This part is the operator's side of the chute and funnel that lead sprues into a granulator. Quantity: 300 a year.

Points are (along, up) in mm from the underside of the chute's floor, straight below the front wall's outer face. The sheet-steel floor climbs at 35° to (272,190.5), where an upright rear wall begins. A front wall stands at 0, from 261.5 up. At 290 all walls turn out by 30° into a funnel, whose rim is 405.5 up and whose four corners must close.

Outside lies the feed box's clear wall, which reaches from beyond the front wall to 193 along. M8 screws join it to the chute at (22,33.5), (50,277.5), (176,260.5), (176,160.5) and (107,92.5). The operator should see sprues lying on the chute through that wall. To shut the opened box, he pulls at the funnel's rim with an estimated 60 N.

Side and funnel leaf are one piece of 1.5 mm DC01, laser-cut and bent once by 30°. That saves a seam along the neck, where sprues slide past. The steel welds well to floor, front and rear walls, and the whole chute is then powder-coated. The laser leaves all cut edges square, too sharp for the hand that pulls at the rim, so they are brushed to a break of 0.2 to 0.5 mm before bending and coating. The model draws them square.

The leaf is 131.5 mm long and widens by 66 mm at each end, so that it meets its neighbours at the funnel's corners.

A large window lets the operator see the chute's floor. It is open toward the lower end and stops at 161 mm, so the clear wall overlaps it by 32 mm and keeps it closed. Below it a sill stays, 31 mm high above the floor's line, with room for two of the five 9 mm screw holes.

The 60 N pull bends the leaf at its root: 60 N × 131.5 mm / (272 × 1.5²/6 mm³) = 77 MPa. DC01 bears that even without help from the corner seams.

The model, in build123d:

```python
"""Near chute side. y = 0 is the outer face; the brief's datum lies at x = 65, z = 924.5."""

from math import cos, radians, sin, tan
from build123d import *

NECK_Z = 1215
TOP_Z = 1330
SHEET = 1.5  # its cut edges are drawn square, and brushed to a break of 0.2 to 0.5 before bending and coating
NECK_LEFT, NECK_RIGHT, CHUTE_KNEE, CHUTE_SLOPE, FLARE = 65, 337, 1115, 35, 30
WINDOW_X = 226
WINDOW_Z = 1192
WINDOW_SILL = 31
SHARED_BOLT = (87, 958)  # this screw also holds a steel plate outside the clear wall
CHUTE_BOLTS = [(115, 1202), (241, 1185), (241, 1085), (172, 1017)]
CLEAR = {3: 3.4, 4: 4.5, 5: 5.5, 6: 6.6, 8: 9, 10: 11, 12: 13.5}
DOWN = (Align.CENTER, Align.CENTER, Align.MAX)
CUT = Mode.SUBTRACT
Y = Vector(0, 1, 0)


def polar(radius, angle):
    return radius * cos(radians(angle)), radius * sin(radians(angle))


def outline(points, radii=None):
    """A polygon; radii rounds its corners by their numbers."""
    with BuildSketch() as shape:
        Polygon(*points, align=None)
        for k, radius in (radii or {}).items():
            fillet(shape.vertices().sort_by_distance((*points[k], 0))[0], radius)
    return shape.sketch


def flange(a, b, toward, t, angle, flat, spread=(0, 0), shoulder=(0, 0)):
    """A bend of inside radius t and its leaf, from the edge a to b of a sheet's inner face; spread widens the leaf's tip, shoulder all of it."""
    a, b = Vector(a), Vector(b)
    root, length = Plane(a, b - a, toward), (b - a).length
    c, s = polar(1, angle)
    with BuildPart() as fold:
        with BuildSketch(Plane(a, root.x_dir, root.y_dir)):
            Rectangle(length, t, align=Align.MIN)
        revolve(axis=Axis(a + root.z_dir * t, root.x_dir), revolution_arc=angle)
        with BuildSketch(Plane(root.from_local_coords((0, t * s, t - t * c)), root.x_dir, root.z_dir * c - root.y_dir * s)):
            left, right = ([(0, 0), (step + wide * t / flat, t), (step + wide, flat)] for step, wide in zip(shoulder, spread))
            Polygon(*[(length + u, v) for u, v in right], *[(-u, v) for u, v in reversed(left)], align=None)
        extrude(amount=-t)
    return fold.part


def spot(point, way):
    """The place of a hole or fastener: way points out of the face."""
    return Plane(point, z_dir=way).location


def on_y(points, y, side):
    return [spot((x, y, z), Y * side) for x, z in points]


def drill(places, d, depth):
    with Locations(*places):
        Cylinder(d / 2, depth, align=DOWN, mode=CUT)


def chute_z(x):
    return CHUTE_KNEE - (NECK_RIGHT - x) * tan(radians(CHUTE_SLOPE))


FLARE_SETBACK = SHEET * tan(radians(FLARE / 2))
FLARE_Z = NECK_Z - FLARE_SETBACK


def funnel_leaf(a, b, outward):
    flat = (TOP_Z - NECK_Z) / cos(radians(FLARE)) - SHEET * tan(radians(FLARE)) - FLARE_SETBACK
    spread = flat * sin(radians(FLARE))
    return flange((*a, FLARE_Z), (*b, FLARE_Z), outward, SHEET, FLARE, flat, (spread, spread))


edge = [(NECK_LEFT, chute_z(NECK_LEFT)), (NECK_RIGHT, CHUTE_KNEE), (NECK_RIGHT, FLARE_Z), (NECK_LEFT, FLARE_Z)]
window = [(NECK_LEFT, WINDOW_Z), (WINDOW_X, WINDOW_Z), *[(x, chute_z(x) + WINDOW_SILL) for x in (WINDOW_X, NECK_LEFT)]]
with BuildPart() as side:
    with BuildSketch(Plane.XZ):
        add(outline(edge + window, {5: 2, 6: 2}))
    extrude(amount=-SHEET)
    add(funnel_leaf((NECK_LEFT, 0), (NECK_RIGHT, 0), -Y))
    drill(on_y([SHARED_BOLT, *CHUTE_BOLTS], 0, -1), CLEAR[8], SHEET)

result = side.part
```
